A row of coloured lights on a robotic mower's keypad has to show through the console as one even line. The console's cover is of ASA, is 2.5 mm thick and has a slot of 8.2 × 230.2 mm with 1.6 mm corner radii; the lights sit on a board 8.9 mm below the cover's underside. On one long side a rib hangs from the underside, 5.7 mm from the slot's middle line. The part goes in from below, must lie flush with the top and keep out rain and hose water, and may be pressed with 20 N by a finger. It sees full sun. 40,000 a year are needed.

Light must pass and water must not, so the slot is filled by one solid bar of tinted polycarbonate, which also survives a hard press. The grade must scatter light, or the lights show as separate dots, and must hold a UV stabiliser, since plain polycarbonate yellows and turns brittle in full sun. It is moulded in one piece.

The bar is 8 × 229.2 mm with 1.5 mm corners, which leaves 0.1 mm along each side and 0.5 mm at each end, and 2.5 mm high, so it ends flush with the cover. At the two ends 0.1 mm would be too little, and some bars wouldn't go in: bar and slot are each moulded to about ±0.3 mm over this length, and 40 K of cooling shrinks the cover 0.25 mm more than the bar, which makes 0.85 mm. A total gap of 0.2 mm can't take that up; the 1 mm here does. Below the cover the bar widens into a flange, 1.5 mm thick and 234 mm long. It is 1.2 mm wide along the sides and 2.4 mm at the ends, where it still laps the cover by 0.8 mm if a short bar lies 1.6 mm from the end of a long slot. The flange sets the height as the bar goes in from below, and gives the adhesive a closed ring that seals the slot.

On the side of the rib the flange reaches 5.2 mm from the middle and keeps 0.5 mm free. If only 20 mm of the bar's length take a finger's 20 N, the bond there has 43 mm² and sees about 0.5 MPa. The mould parts under the flange and is fed there, so no mark shows on top. All 4 mm of depth lie in one half of the mould, where straight sides would drag; so they have 1° of draft toward the top, which takes 0.04 mm off each side of the bar there.

CAD program (CadQuery, mm):

```python
"""Status bar."""

import cadquery as cq

DRAFT = 1  # degrees
TRIM_WALL = 2.5
STATUS_BAR = (8, 229.2, 1.5)  # 1 mm shorter than its slot, for tolerances and cold
STATUS_FLANGE = (10.4, 234, 2.7)  # wider at the ends, where the bar has more play


def oblong(length, width, radius):
    return cq.Sketch().rect(length, width).vertices().fillet(radius)


bar = cq.Workplane("XY").placeSketch(oblong(*STATUS_BAR)).extrude(TRIM_WALL, taper=DRAFT)
flange = (
    cq.Workplane("XY", origin=(0, 0, -1.5))
    .placeSketch(oblong(*STATUS_FLANGE))
    .extrude(1.5, taper=DRAFT)
)

result = flange.union(bar)
```
